Keep fingers and fallen leaves out of a trolley's drive chain from below, outside and both ends; the chassis covers the top. 150 a year, damp air, no load.

Datum: the axle's axis, on the inboard face of a 4 mm web. x runs rearward along the guard's mounting line, z is square to it, "out" is away from the web's inboard face.
- Chain on the axle: 48.5 mm radius. Motor shaft at x -150, z 22.5; chain radius there 36.5 mm.
- Chain and hubs reach 50 mm out. A path wheel turns from 66 mm out.
- The axle's 55 mm drive tube runs through to 60 mm out. The guard must go on and off with it in place.
- A 120 mm round motor flange lies on the web's inboard face and slides 4 mm each way.
- M4 threads in the web at x -212, z -32 and x -84, z -28.
- The chassis's underside slopes from z 86.5 at x -226 to z 109 at x 59.

Only dirt and fingers touch it, so 1.5 mm DC01 is enough, laser-cut, folded and coated.

The section is a trough: a floor 56 mm below the axle, an outer wall 56 mm out and a 40 mm lip that laps the web's inboard face. This leaves 6 mm under the chain, 4.5 mm beside the hubs and 10 mm to the path wheel. Folded ends close front and rear and stop 2 mm short of the web.

The outer wall has a 62 mm slot that is open at the top, and the lip is notched in line with it. The guard is pushed up over the drive tube from below and comes off for chain work without touching the axle.

Above the tube this slot stays open, 62 mm wide and 74 mm high, and the chain runs 21 mm behind it: alone, the guard would let fingers and leaves in from outside. The chassis's designer is therefore asked for a fixed 1.5 mm plate over the gap, 90 mm wide and with its inner face 58 mm out, that hangs from the chassis's underside to the axle's height and has a 62 mm round-topped notch for the tube. It is welded on before the chassis is coated. That leaves 3.5 mm round the tube, 2 mm to the guard and 6.5 mm to the path wheel, and the guard still goes up behind it. Until the chassis has this plate, fingers and leaves aren't kept out from outside, and the trolley must not be driven.

The outer wall and the folded ends rise to 3 mm under the chassis, with a top edge that slopes from z 83.5 at the front to z 106 at the rear. A level edge at z 78 would leave a gap under the chassis of 8.5 mm at the front and 31 mm at the rear, and fingers and leaves would get in over it.

The lip is cut out 104 mm wide round the motor flange, which leaves room for its sliding. The two 4.8 mm screw holes lie in the full lip on either side of that cut-out.

CAD program (build123d, mm):

```python
"""Chain guard. The rear axle is its y axis, and its floor lies along x. y counts from the trolley's middle: the web's inboard face is at y = 254."""

from build123d import *

PLATE = 4
WEB_Y, WEB_NOTCH = 254, 66  # the web's inboard face, and the width of its notch for the drive tube
CHAIN_C = 151.9
CHAIN_RISE = 13
MOTOR_FLANGE = 120
GUARD_T, GUARD_TILT, GUARD_XS, GUARD_Y, GUARD_ZS, GUARD_LIP = 1.5, 4.5, (-226, 59), 310, (-56, 110), 40  # from the rear axle, along and across its rising floor
GUARD_TOPS = (83.5, 106)  # front and rear: the outer wall and the ends are cut off 3 under the chassis
GUARD_HOLES = ((-212, -32), (-84, -28))


def side_view(y):
    """Sketch plane with x to the right and z up; it extrudes toward -y."""
    return Plane.XZ.offset(-y)


def folded(points, t):
    """Section of a strip whose outer face runs through the points, bending to the left."""
    with BuildSketch() as section:
        with BuildLine():
            FilletPolyline(*points, radius=2 * t)
            offset(amount=t, side=Side.LEFT)
        make_face()
    return section.sketch


def flange(corner, outward, along, length, height, t):
    """A bend and its leg. corner: where the two outer faces would meet, at the start of the bend line; the leg points along x outward."""
    plane = Plane(corner, outward, along)
    with BuildPart() as piece:
        with BuildSketch(plane):
            with Locations((-2 * t, 2 * t)):
                Circle(2 * t)
                Circle(t, mode=Mode.SUBTRACT)
                Rectangle(2 * t, 2 * t, align=(Align.MIN, Align.MAX), mode=Mode.INTERSECT)
            with Locations((0, 2 * t)):
                Rectangle(t, height - 2 * t, align=(Align.MAX, Align.MIN))
        extrude(amount=length)
    return piece.part


(front, rear), (low, high), t, back = GUARD_XS, GUARD_ZS, GUARD_T, WEB_Y - GUARD_T
motor = Vector(-CHAIN_C, 0).rotate(Axis.Z, GUARD_TILT - CHAIN_RISE)
with BuildPart() as guard:
    with BuildSketch(Plane.YZ.offset(front + 2 * t)):
        add(folded(((back, low + GUARD_LIP), (back, low), (GUARD_Y, low), (GUARD_Y, high)), t))
    extrude(amount=rear - front - 4 * t)
    rise, reach = high - low - 4 * t, GUARD_Y - WEB_Y - PLATE - 2
    for x, way, z in ((front, -1, high - rise), (rear, 1, high)):
        add(flange((x, GUARD_Y, z), (way, 0, 0), (0, 0, -way), rise, reach, t))
    split(bisect_by=Plane((front, 0, GUARD_TOPS[0]), z_dir=(GUARD_TOPS[0] - GUARD_TOPS[1], 0, rear - front)), keep=Keep.BOTTOM)
    with BuildSketch(side_view(GUARD_Y)):  # it is pushed up over the drive tube; a plate asked for on the chassis is to cover the slot above the tube
        with Locations((0, high)):
            SlotCenterToCenter(2 * high, WEB_NOTCH - 4, rotation=90)
    extrude(amount=GUARD_Y, mode=Mode.SUBTRACT)
    with BuildSketch(side_view(WEB_Y)):  # room for the motor's flange
        with Locations(motor):
            RectangleRounded(104, MOTOR_FLANGE + 4, 10)
        with Locations(*GUARD_HOLES):
            Circle(2.4)
    extrude(amount=t, mode=Mode.SUBTRACT)

result = guard.part
```
